- Each end of a massage chair's leg frame hangs from the seat on one of these parts, and the frame swings 80° about it.
- Datum: the knee pin, 12 mm, in a bought bronze bush of 16 mm outside diameter with a 6 mm barrel and a 2 mm flange.
- The pin leaves 8.2 mm between the seat's plate and its clip, for this part and the flange.
- The leg frame's cross tube, 30 x 30 mm, ends against the part's inner face. With the legs down its centre lies 70 mm below the pin and 2 mm behind it.
- A push rod presses on the middle of that tube with 3 kN, nearly fore and aft, so each pin takes 1.5 kN.
- Indoor use; 3,000 a year.

The part is a short lever between a pin and a tube, so a flat plate of S235, welded to the tube's end, does the job. It is 6 mm thick to match the bush's barrel.

Bending is worst at the tube's upper edge, 55 mm below the pin: 1,500 N x 55 mm = 82 N m. The plate is 41 mm wide there, which gives 48 N/mm², a fifth of the yield strength. That width also leaves a ledge of 4 to 6 mm in front of and behind the tube for the weld.

Above, the plate keeps at least 10 mm of steel around the 16 mm bush seat. The corners are rounded to 17 mm.

It is laser-cut, and only the bush seat is reamed, since that hole alone needs a press fit.

The model, in CadQuery:

```python
"""Knee plate, drawn from the side with the legs down: x runs to the rear and y up. The knee pin is at KNEE, not at the origin."""

import cadquery as cq

BUSH_SEAT = 16
LINK = 6
KNEE = (400, 490)


def make_knee_plate():
    return (
        cq.Workplane("XY")
        .polyline([(381, 396), (424, 396), (419, 508), (381, 508)])
        .close()
        .extrude(LINK)
        .edges("|Z")
        .fillet(17)
        .faces(">Z")
        .workplane(origin=(*KNEE, LINK))
        .hole(BUSH_SEAT)
    )


result = make_knee_plate()
```
